The same leg serves a toy puppy, a plane on a stand and a boat. Datum: the centre of a 3.3 mm crossbar that it hangs on or stands on.

- **Puppy and stand:** the bar lies 2.6 mm inside a pocket, 10.3 mm long and 3.45 mm wide on the puppy, 10.2 x 4.4 mm on the stand. The puppy's pocket is 4.85 mm deep; the stand's has a step 4.6 mm down, at the end away from the gearbox's bore.
- **Boat:** the bar lies 11 mm down a slot 4.4 mm wide.
- **Far end:** the plane's or boat's gearbox has a springy 2.5 mm bore for a pin up to 6 mm long. Its face is 32.1 mm from the bar and the bore 8 mm to one side: to the right, seen from the outside with the far end down. On the puppy this end stands on the table, 36.1 mm from the bar.

The gearbox is pushed on and pulled off with about 15 N. On the puppy and the stand the leg must not swing on its bar; on the boat two more legs steady the gearbox. It is fitted without tools. 300,000 a year.

Because the far end is 8 mm off to one side, a 15 N push turns the leg on its round bar with 120 N·mm. A clip alone would give way. The top is therefore a fork: a C-clip with a 3.2 mm bore between two stiff lugs. The lugs measure 10.1 mm across, so they fill the pockets and take the turning. The clip stands on a neck only 2.6 mm wide, which leaves its jaws free to spring.

The fork is 3.2 mm thick, for the 3.45 mm pocket. The leg's body is 4.2 mm, so that it enters the boat's 4.4 mm slot. It tapers from 12.4 to 6 mm in width and is crowned outside. The inside is hollow, because solid plastic of that thickness could sink.

The tip is a 2.6 mm pin, 4 mm long, that spreads the gearbox's bore by 0.1 mm. Its end is thinner, to guide it in.

ABS, injection moulded, parted through the tip.

The part in CadQuery (millimetres):

```python
"""Front leg right. Origin in the middle of its shoulder; the bar's centre is at y = 2.6, the far end toward -y, the outside toward +z."""

import cadquery as cq

PIN_LAND, PILOT = 1.4, 0.1  # a pin is full size only where its socket springs, and thinner by PILOT a side beyond
PLAY = 0.2  # running and slip fit
WALL = 1.15
LEAD_IN = 0.3
BAR = 3.3
PIN = 2.6  # the leg's tip
GAP = 4.4  # width of the slots in boat and stand
LINK = GAP - PLAY  # thickness of the leg's body
CLIP_D, CLIP_MOUTH, CLIP_TIGHT = 5.5, 2.9, 0.1  # the C-clip: outside, mouth, and how much its bore is tighter than the bar
FORK_W, FORK_H, LUG_W = 10.1, 4.6, 1.7  # the front legs' fork: a clip between two stiff lugs
LEG_W, LEG_L, ANKLE_W, TOE_L, LEG_CROWN = 12.4, 29.5, 6, 4, 1.7
FRONT_RAKE = -8
LEG_CLIP_Y, LEG_CLIP_T = 2.6, 3.2


def clip_mouth(y):
    """The bore of a C-clip, tight on its bar, and its flared mouth toward +y."""
    half = CLIP_MOUTH / 2
    plane = cq.Workplane("XY", origin=(0, y, 0))
    bore = plane.circle((BAR - CLIP_TIGHT) / 2).extrude(LEG_CLIP_T, both=True)
    mouth = (
        plane.polyline([(half, 0), (half, 1.1), (half + 0.9, 3.6), (-half - 0.9, 3.6), (-half, 1.1), (-half, 0)])
        .close()
        .extrude(LEG_CLIP_T, both=True)
    )
    return bore.union(mouth)


def peg(x, y, diameter, length, land):
    """A round pin from its root at y, toward -y. Beyond a land it thins to a pilot. Its end is chamfered."""
    r = diameter / 2
    tip = r - PILOT
    return (
        cq.Workplane("XY", origin=(x, y, 0))
        .polyline([
            (0, 0),
            (r, 0),
            (r, -land),
            (tip, -land - 0.4),
            (tip, -length + LEAD_IN),
            (tip - LEAD_IN * 0.8, -length),
            (0, -length),
        ])
        .close()
        .revolve(360, (0, 0), (0, 1))
    )


def leg_shank(rake, top, bottom, wall=0.0):
    """A leg between two distances from its shoulder, crowned outside (+z) or, with a wall, the hollow in it."""
    sections = []
    for down in (top, bottom):
        middle, half = rake * down / LEG_L, (LEG_W + (ANKLE_W - LEG_W) * down / LEG_L) / 2 - 1.05 * wall
        apex, edge = LINK / 2 - wall, LINK / 2 - LEG_CROWN - 0.6 * wall
        section = (
            cq.Workplane("XZ", origin=(0, -down, 0))
            .moveTo(middle - half, edge)
            .threePointArc((middle, apex), (middle + half, edge))
            .lineTo(middle + half, -LINK / 2)
            .lineTo(middle - half, -LINK / 2)
            .close()
        )
        sections.append(section.val())
    return cq.Workplane(obj=cq.Solid.makeLoft(sections, True))


def leg(rake):
    """The leg's body, with its round tip."""
    return (
        leg_shank(rake, 0, LEG_L)
        .faces("<Y")
        .edges()
        .filter(lambda e: e.Center().z > 0.1 - LINK / 2)
        .fillet(1.1)
        .cut(leg_shank(rake, WALL, LEG_L - 2, WALL))
        .union(peg(rake, 1 - LEG_L, PIN, TOE_L + 1, PIN_LAND + 1))
    )


def make_front_leg_left():
    # a narrow neck leaves the jaws free to spring
    neck = cq.Workplane("XY").box(2.6, 1.5, LEG_CLIP_T).translate((0, 0.25, 0))
    clip = (
        cq.Workplane("XY", origin=(0, LEG_CLIP_Y, 0))
        .circle(CLIP_D / 2)
        .extrude(LEG_CLIP_T / 2, both=True)
        .union(neck)
        .cut(clip_mouth(LEG_CLIP_Y))
    )
    # the lugs fill the pocket of the puppy or the stand, and take a knock off the clip
    lug = (
        cq.Workplane("XY")
        .box(LUG_W, FORK_H + 0.5, LEG_CLIP_T)
        .edges("|Z and >X and >Y")
        .fillet(0.5)
        .translate(((FORK_W - LUG_W) / 2, (FORK_H - 0.5) / 2, 0))
    )
    return leg(FRONT_RAKE).union(clip).union(lug).union(lug.mirror("YZ"))


result = make_front_leg_left().mirror("YZ")
```
